Fingers and loose cables, the thinnest 2 mm, must be kept out of a small belt drive in a delivery aircraft's winch. Two pulleys, 41.7 and 16.2 mm over their flanges, turn 58.6 mm apart in front of a frame's flat face, and they and their shafts end 21 mm from it. Beside the large pulley the face ends as little as 19.9 mm from the axis. Round the small pulley, four screw heads of 5.5 mm stand 3 mm high on a 28 mm circle, and shift up to 1.5 mm either way along the line of centres when the belt is tensioned. The frame rests on a load cell, so nothing may touch it; a fixed metal plate 50 mm from the pulleys' axes, parallel to them, can be drilled. The drive sits inside the body, where some rain gets in; the load is light, and 100 are needed a year.

Since the weighed frame may not be touched, the guard stands on the fixed plate and only reaches over the drive. It is a cap with 1.5 mm walls, open toward the frame, whose rim stops 1 mm short of it.

Inside, the radius is 23 mm round the large pulley, 2 mm clear of its flange. Round the small one it is 18.5 mm, far more than the pulley needs, because the rim reaches down beside the screw heads. Shifted by 1.5 mm they come to 17.9 mm from the centre. The end wall clears the shafts by 2.5 mm.

Beside the large pulley the rim overhangs the frame's edge by up to 3.1 mm. With the 1 mm gap that leaves a slot of 3.3 mm: too narrow for a finger, but a 2 mm cable can slip in. So I ask the frame's designer to widen its plate to the cap's outline, 24.5 mm round that axis, which adds up to 4.6 mm. The guard is drawn for that plate and relies on it: the whole rim then faces metal, 1 mm away, and a 2 mm cable stays out. Until that is done the slot stays open to such a cable, so the plate must be widened before the guard is made.

One leg, 8 mm thick and as wide as the cap's 24 mm, runs to the plate, with two 2.3 mm holes for self-tapping screws from behind.

The leg's screw holes run across the cap's opening, so a mould would need a slide. At 100 a year I print it in PA12 powder instead.

CAD program (build123d, mm):

```python
"""Belt guard. Stands on the fixed plate, at z = 0, clear of the weighed frame, whose face, at x = 49, is to reach out to the cap's outline."""

import math
from build123d import *

PILOT_HOLE = 2.3
WOUND_D = 46
SPOOL_Z = 50
LINE_D = 1.2
BELT_CENTRES = 58.6
GUARD_R, GUARD_T, GUARD_X, GUARD_LEG = (18.5, 23), 1.5, (50, 74), (-25.5, -17.5)
SPOOL_Y = -(WOUND_D - LINE_D) / 2
CUT = Mode.SUBTRACT


def polar(r, angle):
    return r * math.cos(math.radians(angle)), r * math.sin(math.radians(angle))


def block(x, y, z):
    """A box between two values on each axis."""
    return Solid.make_box(abs(x[1] - x[0]), abs(y[1] - y[0]), abs(z[1] - z[0]), Plane((min(x), min(y), min(z))))


def rod(d, start, end):
    along = Vector(end) - Vector(start)
    return Solid.make_cylinder(d / 2, along.length, Plane(start, z_dir=along))


GUARD_SCREWS = [(x, sum(GUARD_LEG) / 2) for x in (GUARD_X[0] + 6, GUARD_X[1] - 6)]
MOTOR_Y = SPOOL_Y - BELT_CENTRES

def loop(grow):
    lean = math.degrees(math.acos((GUARD_R[0] - GUARD_R[1]) / BELT_CENTRES))
    (y0, z0), (y1, z1) = (polar(r + grow, lean) for r in GUARD_R)
    with BuildSketch(mode=Mode.PRIVATE) as face:
        for y, r in zip((MOTOR_Y, SPOOL_Y), GUARD_R):
            with Locations((y, 0)):
                Circle(r + grow)
        Polygon((MOTOR_Y + y0, -z0), (SPOOL_Y + y1, -z1), (SPOOL_Y + y1, z1), (MOTOR_Y + y0, z0), align=None)
    return Pos(GUARD_X[0], 0, SPOOL_Z) * (Plane.YZ * face.face())

with BuildPart() as guard:
    extrude(loop(GUARD_T), amount=GUARD_X[1] - GUARD_X[0], dir=(1, 0, 0))
    add(block(GUARD_X, GUARD_LEG, (0, SPOOL_Z)))
    extrude(loop(0), amount=GUARD_X[1] - GUARD_X[0] - GUARD_T, dir=(1, 0, 0), mode=CUT)
    add([rod(PILOT_HOLE, (x, y, 0), (x, y, 10)) for x, y in GUARD_SCREWS], mode=CUT)

result = guard.part
```
